- One small piece for two jobs on a welded machine frame; five per machine, 1,500 a year.
- Job one, four places: hold the lower edge of a sheet-metal skin. The piece stands on a flat steel base plate, with its front face against the inside of the skin. An M5 x 10 screw enters that face 8 mm above the plate, through 1.5 or 2.5 mm of sheet.
- Job two, one place: stop a cabinet door. The piece sits on the side of a steel post. The door's 1.5 mm edge lands on the front face, 3 to 4.5 mm from the post.
- Room behind the front face: 30 mm.
- Loads: screw tension, and a slammed door.

Both jobs need a front face with solid steel behind it, so a block sawn from S235 flat bar serves for all five. It welds to plate or post, and one part number is easier to stock than a bracket and a separate stop.

The block is 16 mm high, which puts the M5 thread on its centre line at the required 8 mm, whichever way up it is welded. The thread runs right through the 20 mm depth, so the screw, which enters at most 8.5 mm, cannot bottom and chips fall out.

The length of 30 mm gives room for a weld on each side of the screw. As a door stop the same hole starts 5.5 mm from the post, so the door's edge lands on solid steel beside it.

The part in OpenSCAD (millimetres):

```openscad
// Cleat, drawn with its front face up: the origin is that face's centre, and the 16 mm height runs along x.

$fn = 96;

CLEAT_L = 30;
CLEAT_W = 20;
CLEAT_H = 16;
THREAD_D = 5;  // M5, tapped right through
eps = 0.01;

module cleat() {
    difference() {
        translate([-CLEAT_H / 2, -CLEAT_L / 2, -CLEAT_W])
            cube([CLEAT_H, CLEAT_L, CLEAT_W]);
        translate([0, 0, -CLEAT_W - eps])
            cylinder(d = THREAD_D, h = CLEAT_W + 2 * eps);
    }
}

cleat();
```
